This arm hangs a drone camera's roll motor from its pan motor; measure down from the pan motor's lower face and back from its axis. That face is 18 mm wide, with a 4.06 mm shaft end 1 mm proud and M1.6 holes 6.2 mm to each side. The roll motor's 18 mm flange faces back at 19.2, axis 22.8 down, with an 8.4 x 1 mm pilot, M1.6 holes 6.2 mm to each side and leads 6.3 mm above. Pan stops at 40° each way by a 3 mm lug in a notched plate 1.5 to 2.7 mm above the face, radius 10.5 to 13.9; roll stops at 30° against a left-hand lug 3 mm wide, radius 9.6 to 11.4, ending 2.7 mm ahead of the flange. A 7 x 4.2 mm cable grommet sits upright 7.4 down; stay within 3.5 mm ahead of the axis. The load is 70 g, 13.5 mm ahead, at 10 g; 30,000 a year.

One die casting in A380 holds both motor seats in line and carries the stops, so nothing has to be adjusted. It is painted.

- The hub under the pan motor is 2.4 mm thick, with 1.1 mm left under the sunk screw heads. It ends 3 mm ahead of the axis, where the rolling camera needs the room.
- The upright web is 10 mm wide and about 3.7 mm thick. The arm's weakest place is the 2.4 mm bar just behind the hub: 6.9 N x 24 mm / 8.9 mm³ = 19 MPa, a small part of the alloy's strength.
- The roll motor sits in a shallow cup with a 1.2 mm floor and a rim 21.8 mm across at its back. The rim is notched for the roll lug, which bites 1.4 mm into it.
- The pan lug rises 3.7 mm, right through the notched plate and 1 mm beyond, so that it still engages when the unit floats.

The model, in CadQuery:

```python
"""Yaw arm. The pan motor's axis is x = y = 0 and its lower face lies at z = 43.8; x points left, y back and z up."""

import math
import cadquery as cq

ROLL_Z = 21
PITCH_AHEAD = 13.5
GIMBAL_D = 18
GIMBAL_LONG = 8.8
GIMBAL_TUBE = 8.4
GIMBAL_SCREW = 6.2
GIMBAL_BEARING = (4, 7, 2.5)
LINK_PLATE, LINK_BAR, LINK_WIDE, DRUM_D, DRUM_LONG, LINK_SEAT = 1.2, 2.4, 10, 21.8, 5.3, 1.1
SMALL_CLEAR, SMALL_COUNTERBORE = 1.8, 3.6  # for M1.6
GIMBAL_RANGES = {"yaw": (-40, 40), "roll": (-30, 30), "pitch": (-115, 40)}  # from stop to stop
STOP_WIDE, STOP_RADII, STOP_BITE = 3, (9.6, 11.4), 1.4  # a lug on each link runs in a notch of the link before
YAW_STOP_OUT = 1
LEAD_HOLE = (0, 6.3, 1.8)  # for the leads of a gimbal motor's winding
LINK_SLOT = (7, 4.2)
YAW_HUB_FRONT = 3  # the yaw arm ends so far ahead of its axis, clear of the rolled camera's corners
YAW_BELL = 43.8
YOKE_BACK = 21.5
ROLL_FLANGE = YOKE_BACK + LINK_BAR + GIMBAL_LONG  # behind the pitch axis
CARRIER_TOP = 46.5
SIDES = (1, -1)


def post(d, long, draft, start, way):
    """A round boss or hole that is d across at its start; a positive draft narrows it along its way."""
    end = d / 2 - long * math.tan(math.radians(draft))
    return cq.Solid.makeCone(d / 2, end, long, cq.Vector(*start), cq.Vector(*way))


def polar(radius, angle):
    return radius * math.cos(math.radians(angle)), radius * math.sin(math.radians(angle))


GIMBAL_SCREWS = [(side * GIMBAL_SCREW, 0) for side in SIDES]
YAW_ARM_BACK = ROLL_FLANGE - PITCH_AHEAD + LINK_PLATE

back, under = YAW_ARM_BACK, YAW_BELL - LINK_BAR
seat = back - LINK_PLATE  # the roll motor's flange
rim = seat - DRUM_LONG
side = [(0, under), (GIMBAL_D / 2 + 1.5, under), (back - 3.6, under - 1), (back - 3.8, ROLL_Z + 9), (back, ROLL_Z + 9), (back, YAW_BELL), (0, YAW_BELL)]

# the bar, narrower toward the front
arm = (
    cq.Workplane("YZ")
    .polyline(side)
    .close()
    .extrude(9, both=True)
    .edges(cq.selectors.NearestToPointSelector((0, back - 3.6, under - 1)))
    .fillet(2.5)
    .edges(cq.selectors.NearestToPointSelector((0, back, YAW_BELL)))
    .fillet(2)
)
arm = arm.intersect(cq.Workplane("XZ", origin=(0, back, 30)).rect(LINK_WIDE, 60).extrude(back, taper=2))

# the hub under the yaw motor's bell
hub_outline = cq.Sketch().rect(GIMBAL_D + 0.2, back + YAW_HUB_FRONT).vertices().fillet(YAW_HUB_FRONT)
hub = (
    cq.Workplane("XY", origin=(0, (back - YAW_HUB_FRONT) / 2, under))
    .placeSketch(hub_outline)
    .extrude(LINK_BAR, taper=3)
    .intersect(cq.Workplane(obj=post(GIMBAL_D, LINK_BAR, 3, (0, 0, under), (0, 0, 1))))
)

# the drum that carries the roll motor
drum = cq.Workplane(obj=post(DRUM_D, DRUM_LONG, 2, (0, back, ROLL_Z), (0, -1, 0)))

# the yaw stop's lug reaches up along the bell
lug_root, lug_tip = YAW_BELL - 0.5, CARRIER_TOP + 1
lug_spread = 2 * (lug_tip - lug_root) * math.tan(math.radians(1))
stop_lug = (
    cq.Workplane("XY", origin=(0, sum(STOP_RADII) / 2 + YAW_STOP_OUT, lug_root))
    .rect(STOP_WIDE + lug_spread, STOP_RADII[1] - STOP_RADII[0] + lug_spread)
    .extrude(lug_tip - lug_root, taper=1)
)
arm = arm.union(hub).union(drum).union(stop_lug)

# the roll motor's bore, with holes for its tube, leads and screws
bore = cq.Workplane(obj=post(GIMBAL_D + 0.8, DRUM_LONG, -3, (0, seat, ROLL_Z), (0, -1, 0)))
drum_holes = (
    cq.Workplane("XZ", origin=(0, back, ROLL_Z))
    .circle((GIMBAL_TUBE + 0.2) / 2)
    .moveTo(*LEAD_HOLE[:2])
    .circle((LEAD_HOLE[2] + 0.2) / 2)
    .pushPoints(GIMBAL_SCREWS)
    .circle(SMALL_CLEAR / 2)
    .extrude(LINK_PLATE + 1)
)
arm = arm.cut(bore).cut(drum_holes)

# in the drum's rim: the room of the roll stop's lug from one angle to the other
start, end = GIMBAL_RANGES["roll"]
notch_deep = LINK_PLATE + STOP_BITE + 0.2
r0, r1 = GIMBAL_D / 2, STOP_RADII[1] + 0.5
rim_plane = cq.Plane(origin=(0, rim, ROLL_Z), xDir=(1, 0, 0), normal=(0, 1, 0))
notch = (
    cq.Workplane(rim_plane)
    .moveTo(*polar(r0, start))
    .lineTo(*polar(r1, start))
    .threePointArc(polar(r1, (start + end) / 2), polar(r1, end))
    .lineTo(*polar(r0, end))
    .threePointArc(polar(r0, (start + end) / 2), polar(r0, start))
    .close()
    .extrude(notch_deep)
)
notch_spread = 2 * (LINK_PLATE + STOP_BITE) * math.tan(math.radians(1))
notch_ends = (
    cq.Workplane(rim_plane)
    .polarArray(sum(STOP_RADII) / 2, start, end - start, 2)
    .rect(STOP_RADII[1] - STOP_RADII[0] + 2 + notch_spread, STOP_WIDE + notch_spread)
    .extrude(notch_deep, taper=1)
)
arm = arm.cut(notch).cut(notch_ends)

# pilot and screw holes of the yaw motor's bell
bell_holes = (
    cq.Workplane("XY", origin=(0, 0, under))
    .circle((GIMBAL_BEARING[0] + 0.2) / 2)
    .pushPoints(GIMBAL_SCREWS)
    .circle(SMALL_CLEAR / 2)
    .extrude(LINK_BAR)
)
arm = arm.cut(bell_holes)
for x, y in GIMBAL_SCREWS:
    arm = arm.cut(cq.Workplane(obj=post(SMALL_COUNTERBORE, LINK_BAR - LINK_SEAT + 1, -5, (x, y, YAW_BELL - LINK_SEAT), (0, 0, -1))))

# the slot through the upright
slot_outline = cq.Sketch().rect(LINK_SLOT[1], LINK_SLOT[0]).vertices().fillet(2)
link_slot = cq.Workplane("XZ", origin=(0, back, ROLL_Z + 15.4)).placeSketch(slot_outline).extrude(5, taper=3)

result = arm.cut(link_slot)
```
